This link pulls a prosthetic finger shut, and must let the finger fold away when it is knocked while the drive stands still. Four a hand, 200 a year; sweat and dust get in.

Datum: the knuckle's axis. A 2 mm pin in the finger swings round it at a radius of 7 mm, from 50 degrees above the forward direction (open) to 135 degrees (shut). Behind, a 2 mm pin in a slider moves along a line 5.5 mm above the axis. The slider reaches 3.5 mm before and behind its pin, and must stay between 13.7 and 30.9 mm behind the knuckle. Beside the link it is cut back, and ends 1.9 mm behind its pin. Slider and finger both have slots 2.4 mm wide for the link.

The slider pulls with up to 295 N and never needs to push. A coil spring behind the slider's pin, 5.3 mm outside and 4.4 mm inside, pushes the link forward with 3 to 5 N. A fixed 3 mm pin guides the spring's rear end from inside, and reaches forward to 34.5 mm behind the knuckle.

It is a flat tension link, so it is laser-cut from 2 mm stainless sheet, which runs in the 2.4 mm slots. The eye is drilled and reamed to 2.05 mm for its pin.

The finger's pin moves 4.5 + 4.95 = 9.45 mm along the hand. With 22 mm between the pins, the slider's front stops 0.3 mm short of its limit when open and its rear about 0.45 mm short when shut.

The slider's pin sits in a slot and pulls only at its rear end. The slot lets the link slide back 10.7 mm, more than the whole stroke, so a knocked finger folds shut without pushing the drive. The spring then brings it back.

The weakest place is beside the slot, with 1.3 mm of steel on each side: 295 / (2 x 1.3 x 2) = 57 MPa.

Behind the slot a shoulder 5.2 mm wide seats the spring. A tang, 3.4 mm wide and 4.6 mm long, enters the coil and centres it.

The model, in build123d:

```python
"""Drive rod. Its origin is where the slider's pin lies as it pulls, not the knuckle; X runs to the finger's pin, and Z through the sheet."""

import math
from build123d import *

def toward(radius, angle):
    return radius * math.cos(math.radians(angle)), radius * math.sin(math.radians(angle))


GAP = 0.3  # lengthens the outline round the slot, beyond the slot's travel
RUN = 0.05
LINK_T = 2
LINK_W = 3.2
EYE_R = 2.4
PIN_D = 2
ROD_L = 22
ROD_SLOT, ROD_SHOULDER, ROD_SHOULDER_W, ROD_TANG = (10.5, 2.2), 2.2, 5.2, (4.6, 3.4)  # the shoulder seats the spring, and the tang centres it
CUT = Mode.SUBTRACT


def polygon(points):
    """A face through corners (u, v) or (u, v, radius)."""
    face = Face(Wire.make_polygon([p[:2] for p in points]))
    for u, v, r in (p for p in points if len(p) == 3):
        face = face.fillet_2d(r, [face.vertices().sort_by_distance((u, v, 0))[0]])
    return face if face.normal_at().Z > 0 else -face


def bar(a, ra, b, rb):
    """Two discs and the straight flanks between them."""
    a, b = Vector(a), Vector(b)
    angle, flank = math.degrees(math.atan2(b.Y - a.Y, b.X - a.X)), math.degrees(math.acos((ra - rb) / (b - a).length))
    on_a, on_b = ([c + Vector(toward(r, angle + k)) for k in turns] for c, r, turns in ((a, ra, (flank, 180, -flank)), (b, rb, (-flank, 0, flank))))
    return Face(Wire([Edge.make_three_point_arc(*on_a), Edge.make_line(on_a[2], on_b[0]), Edge.make_three_point_arc(*on_b), Edge.make_line(on_b[2], on_a[0])]))


length = ROD_L
shoulder_w = ROD_SHOULDER_W
tang = ROD_TANG
tang_turn = 0
slot_turn = 0

(travel, slot_w), (tang_l, tang_w) = ROD_SLOT, tang
with BuildPart() as rod:
    with BuildSketch():
        add(bar((0, 0), LINK_W / 2, (length, 0), LINK_W / 2))
        add(bar((0, 0), EYE_R, (travel + GAP, 0), EYE_R))
        if slot_turn:
            add(bar((0, 0), EYE_R, toward(travel + GAP, -slot_turn), EYE_R))
        with Locations(Rot(0, 0, -tang_turn) * Pos(-ROD_SHOULDER, 0)):
            Polygon((0, -shoulder_w / 2), (ROD_SHOULDER, -EYE_R), (ROD_SHOULDER, EYE_R), (0, shoulder_w / 2), align=None)
            add(polygon([(0, -tang_w / 2), (0, tang_w / 2), (-tang_l, tang_w / 2, 0.8), (-tang_l, -tang_w / 2, 0.8)]))  # enters the spring
        with Locations((length, 0)):
            Circle(EYE_R)
            Circle((PIN_D + RUN) / 2, mode=CUT)
        with Locations(Rot(0, 0, -slot_turn) * Pos((travel + slot_w - PIN_D) / 2, 0)):
            SlotCenterToCenter(travel, slot_w, mode=CUT)
    extrude(amount=LINK_T)

result = rod.part
```
